This pan closes the underside of a field robot's tub and carries its battery. Datum: middle of the underside, x to the rear, y to the right, z up.

It fits between side walls with inner faces 364 mm apart and ends 480 mm apart. M5 screws come from outside at z 22: through the sides at x 0 and ±215, through each end at y ±30, ±95, ±132 and ±160. Nobody can reach a nut inside. From below, M5 screws at x 0 and ±190, y ±126 enter the feet of two inner walls, and M6 screws at x -10, y ±96 enter two battery posts. A lip underneath takes M5 screws at x -218, y ±60. Stay below z 37 at the ends.

The 4.8 kg battery, 115 mm long in x and 175 mm in y, has its middle at x 22, y 0. Mud and water come from below. We need 20 a year.

The pan has to hold 47 N of battery and give a thread to the screws of sides, ends and lip. I cut it by laser from 2 mm 5052 and fold up four flanges, which needs no tooling.

Taken as a free strip 115 mm wide between the screw rows 252 mm apart, the floor sags about 2.3 mm. In 1 mm sheet it would be 19 mm. The flanges rise to 33 mm, so they stay under the 37 mm limit, leave metal above the screws at z 22 and stiffen the rim.

The flanges and the lip's two places have 6.4 mm holes for 24 pressed-in M5 nuts, since no hand gets inside. The screws that go up into feet and posts pass plain clearance holes. The inside bend radius is 2 mm, equal to the sheet, which 5052 takes without cracking. At each corner the floor is cut back 4 mm, so that two bends don't meet. With the 4 mm that each bend takes, this leaves a hole 8 mm square at all four corners, which if left open would let mud and water into the tub. So once the sides and ends are screwed on, and before the lip covers the front seam, I fill these holes from below with polyurethane sealant, about 8 mm deep, and run it along the seams, wiped flush. It cures only a few millimetres a day, so the robot stays out of the wet for a week.

The model, in FreeCAD:

```python
"""Floor pan. The origin lies on the ground, 75 mm below the middle of the pan's underside."""

import math
import FreeCAD as App
import Part
from FreeCAD import Vector

X, Y, Z = Vector(1, 0, 0), Vector(0, 1, 0), Vector(0, 0, 1)
BOTH = (-1, 1)
CLEAR = {3: 3.4, 4: 4.5, 5: 5.5, 6: 6.6, 8: 9}  # clearance holes
CLINCH = {4: (5.4, 7.9, 2), 5: (6.4, 8.7, 2)}  # clinch nuts: shank, body, height
SHEET = 3
THIN, THIN_BEND = 2, 2
THIN_KNEE = THIN + THIN_BEND
NOTCH = 4  # corner relief between two flanges; sealant fills the hole once sides and ends are on
TUB_X = 243
TUB_Y = 185
TUB_BOTTOM = 75
PAN_TOP = 108
SEAM_Z = 97
POD = 70  # room for the chain between side wall and inner wall
WALL_OUT = TUB_Y - SHEET - POD
WALL_IN = WALL_OUT - SHEET
WALL_ROW = WALL_IN + 17
SIDE_SCREW_X = (-215, 0, 215)
CORNER_SCREW_Y = (132, 160)
PANEL_SCREW_Y = (30, 95)
FOOT_SCREW_X = (-190, 0, 190)
LIP_SCREWS = [(-218, -60), (-218, 60)]
BATTERY_X = 22
BAR_X = BATTERY_X - 32
PILLAR_Y = 96


def polar(radius, degrees):
    return radius * math.cos(math.radians(degrees)), radius * math.sin(math.radians(degrees))


def holes(points, way, diameter, depth):
    """Cutters for holes that start at points and run along way, 1 mm longer at each end."""
    return [Part.makeCylinder(diameter / 2, depth + 2, Vector(*point) - way, way) for point in points]


def fold(start, end, out, up, leg, t=THIN, r=THIN_BEND):
    """A bend and its leg. start and end lie on the sheet's outer face, which runs on toward out; the leg rises toward up."""
    start, end = Vector(*start), Vector(*end)

    def arc(radius, turn):
        u, v = polar(radius, turn - 90)
        return start + out * u + up * (r + t + v)

    run = up * leg
    inner, outer = arc(r, 90), arc(r + t, 90)
    edges = [Part.Arc(arc(r, 0), arc(r, 45), inner).toShape()]
    edges += Part.makePolygon([inner, inner + run, outer + run, outer]).Edges
    edges.append(Part.Arc(outer, arc(r + t, 45), arc(r + t, 0)).toShape())
    edges.append(Part.LineSegment(arc(r + t, 0), arc(r, 0)).toShape())
    return Part.Face(Part.Wire(edges)).extrude(end - start)


def notched(half_x, low, high):
    """A web's outline, with reliefs in the corners where two flanges meet."""
    top = [(half_x, high - NOTCH), (half_x - NOTCH, high - NOTCH), (half_x - NOTCH, high)]
    foot = [(half_x - NOTCH, low), (half_x - NOTCH, low + NOTCH), (half_x, low + NOTCH)]
    return foot + top + [(-x, v) for x, v in (foot + top)[::-1]]


def make_floor_pan():
    x, y, leg = TUB_X - SHEET - THIN_KNEE, TUB_Y - SHEET - THIN_KNEE, PAN_TOP - TUB_BOTTOM - THIN_KNEE
    corners = [Vector(u, v, TUB_BOTTOM) for u, v in notched(x, -y, y)]
    web = Part.Face(Part.makePolygon(corners + corners[:1])).extrude(Z * THIN)
    folds, cutters = [], []
    for s in BOTH:
        folds.append(fold((NOTCH - x, s * y, TUB_BOTTOM), (x - NOTCH, s * y, TUB_BOTTOM), Y * s, Z, leg))
        folds.append(fold((s * x, NOTCH - y, TUB_BOTTOM), (s * x, y - NOTCH, TUB_BOTTOM), X * s, Z, leg))
        cutters += holes([(u, s * (y + THIN_KNEE), SEAM_Z) for u in SIDE_SCREW_X], Y * -s, CLINCH[5][0], THIN)
        cutters += holes([(s * (x + THIN_KNEE), k * v, SEAM_Z) for k in BOTH for v in CORNER_SCREW_Y + PANEL_SCREW_Y], X * -s, CLINCH[5][0], THIN)
        cutters += holes([(u, s * WALL_ROW, TUB_BOTTOM) for u in FOOT_SCREW_X], Z, CLEAR[5], THIN)
        cutters += holes([(BAR_X, s * PILLAR_Y, TUB_BOTTOM)], Z, CLEAR[6], THIN)
    cutters += holes([(u, v, TUB_BOTTOM) for u, v in LIP_SCREWS], Z, CLINCH[5][0], THIN)
    return web.multiFuse(folds).removeSplitter().cut(cutters)


result = make_floor_pan()
Part.show(result)
```
